Nine M8 screws of class 12.9 hold a robot's aluminium arm to the output of its elbow reducer. Each is tightened to about 25 kN, and straight under a screw head the aluminium would yield. Design what goes between heads and arm.

The screws stand on an 84 mm circle in three groups, centred at 60, 180 and 300°, with 26° from screw to screw within a group. Heads are 13 mm across. The arm offers a milled, flat seat from 60 to 105 mm across; inside it the metal stands 2 mm higher. The joint passes up to 410 N m, to and fro, for years. The place is inside the arm, where oil mist can get in.

A bare M8 head bears on only π/4 × (13² − 9²) = 69 mm², so 25 kN would press the aluminium with about 360 MPa. Single washers would help, but one ring under all nine heads spreads the load further and cannot be left out at one screw.

The ring is 104 mm outside and 64 inside, which uses nearly the whole seat and clears the raised middle by 2 mm all round. It is 5 mm thick, to carry the load out from under the heads. Spreading at 30°, each head's load reaches the arm on a circle of 18.8 mm, which is 214 mm² less the hole, so the aluminium sees 25,000 / 214 = 117 MPa.

C45 steel stands the pressure of the heads themselves. The shape is flat, so it is laser cut with its nine 9 mm holes, deburred and zinc-plated against the damp.

CAD program (build123d, mm):

```python
"""Elbow clamp ring."""

import math
from dataclasses import dataclass
from build123d import *

METRIC = {2: (0.4, 2.4, 3.8, 1.5), 3: (0.5, 3.4, 5.5, 2.5), 4: (0.7, 4.5, 7, 3), 5: (0.8, 5.5, 8.5, 4), 6: (1, 6.6, 10, 5),
          8: (1.25, 9, 13, 6), 10: (1.5, 11, 16, 8), 12: (1.75, 14, 18, 10)}


def polar(r, angle, centre=(0, 0)):
    return centre[0] + r * math.cos(math.radians(angle)), centre[1] + r * math.sin(math.radians(angle))


def circle_of(d, count, start=0):
    return [polar(d / 2, start + 360 * k / count) for k in range(count)]


def disc(d, centre=(0, 0), on=Plane.XY):
    return on * Face(Wire.make_circle(d / 2, Plane(origin=(*centre, 0))))


@dataclass
class Cycloid:
    """A two-stage cycloidal reducer, 121 to 1, in the frame of its motor."""
    pilot: float
    flange_d: float
    flange_t: float
    circle: float
    screw: int
    body: float
    out_d: float
    out_z: float
    out_circle: float
    out_screw: int
    crank_teeth: int
    face_ring: float  # bore of the O-ring in the carrier's face

    @property
    def case_holes(self):
        return circle_of(self.circle, 12)

    @property
    def out_holes(self):
        return [polar(self.out_circle / 2, group + a) for group in (60, 180, 300) for a in (-26, 0, 26)]

    @property
    def cranks(self):
        return circle_of(PINION_MODULE * (PINION_TEETH + self.crank_teeth), 3)


ELBOW_CYCLOID = Cycloid(118, 146, 14, 133, 6, 120, 105, 106, 84, 8, 45, 66)
PINION_MODULE = 1
PINION_TEETH = 18
CLAMP_RING_W, CLAMP_RING_T = 20, 5


def blank(face, thickness, *cuts):
    """A flat piece: cuts are faces, or (diameter, places) for round holes."""
    with BuildPart() as sheet:
        extrude(face, thickness)
        for cut in cuts:
            for hole in [cut] if isinstance(cut, Face) else [disc(cut[0], at) for at in cut[1]]:
                extrude(hole, thickness, mode=Mode.SUBTRACT)
    return sheet.part


unit = ELBOW_CYCLOID

result = blank(disc(unit.out_circle + CLAMP_RING_W), CLAMP_RING_T, (unit.out_circle - CLAMP_RING_W, [(0, 0)]), (METRIC[unit.out_screw][1], unit.out_holes))
```
